When the feed hose is taken off a garden hose cart, water drips from the inlet nipple. A cap closes the nipple and parks on the cart when not needed.

- Nipple: 15.8 mm across for the first 11 mm from its end, with an O-ring standing out to 16.4 mm. Behind that is a 13.2 mm neck, then a 19.6 mm collar 20 mm from the end.
- Parking peg: 15.8 mm across, its end flush with the support's inner face, in a round recess 21.8 mm wide and 8 mm deep.
- A turning drum passes 17.5 mm from that face, so the parked cap must stay within 16 mm of it. The drum's side is open, with gaps at least 60 mm wide.
- It only stops drips; the water is off.
- It is pulled off with wet or gloved fingers.
- Sun and rain; 30,000 a year.

Nipple and peg share one diameter, so one soft sleeve can grip both. I mould the cap in TPE, which stretches over the O-ring and needs no catch.

The sleeve's bore is 15.4 mm, 0.4 mm under the nipple, and 19 mm deep. Its mouth flares to 17 mm to find the nipple easily. The sleeve is under 20 mm across outside and reaches 8.5 mm beyond the outer skirt, so it enters the peg's recess while the skirt stays outside.

The skirt is 31 mm across, with a 2.5 mm wall and a rounded edge at the closed end. Parked, the cap stands 13.5 mm off the support, 4 mm clear of the drum. Leaving the peg takes 8 mm, so it comes off through a gap in the drum's side.

A loop of 4.2 mm cord with a 46 mm opening takes two gloved fingers. It lies flat beside the skirt, and the mould parts through its middle.

CAD program (FreeCAD, mm):

```python
"""End cap. A soft drip stop for the inlet nipple, with a loop to pull it off by.

Z runs along the peg's axis, outward from the cart's middle: the support's inner face is at Z = 175, and the cap's closed end is down.
"""

import FreeCAD as App
import Part
from FreeCAD import Vector

THIN = 2.5
CAP_D = 31
CAP_IN = 161.5
CAP_OUT = 174.5
LOOP_R = 25
LOOP_CORD = 4.4
CAP_BORE, CAP_MOUTH = 15.4, 183  # a sleeve in the cap grips the nipple or the peg


def circle_edges(shape, radius, z):
    return [
        e for e in shape.Edges
        if isinstance(e.Curve, Part.Circle) and abs(e.Curve.Radius - radius) < 0.01 and abs(e.Curve.Center.z - z) < 0.01
    ]


r, bore, mouth, floor = CAP_D / 2, CAP_BORE / 2, CAP_OUT - LOOP_CORD / 2, CAP_IN + THIN
profile = [(0, CAP_IN), (r - 0.5, CAP_IN), (r, mouth), (r - 0.1, CAP_OUT), (r - THIN + 0.1, CAP_OUT), (r - THIN - 0.1, floor),
           (bore + 2.2, floor), (bore + 2, CAP_MOUTH), (bore + 0.8, CAP_MOUTH), (bore + 0.1, CAP_MOUTH - 1.5), (bore - 0.1, floor),
           (0, floor), (0, CAP_IN)]
wire = Part.makePolygon([Vector(x, 0, z) for x, z in profile])
cap = Part.Face(wire).revolve(Vector(0, 0, 0), Vector(0, 0, 1), 360)
cap = cap.makeFillet(5.5, circle_edges(cap, r - 0.5, CAP_IN))
cap = cap.makeFillet(2, circle_edges(cap, r - THIN - 0.1, floor))

loop = Part.makeTorus(LOOP_R, LOOP_CORD / 2 - 0.1, Vector(r + LOOP_R, 0, mouth), Vector(0, 0, 1))

result = cap.fuse(loop).removeSplitter()
Part.show(result)
```
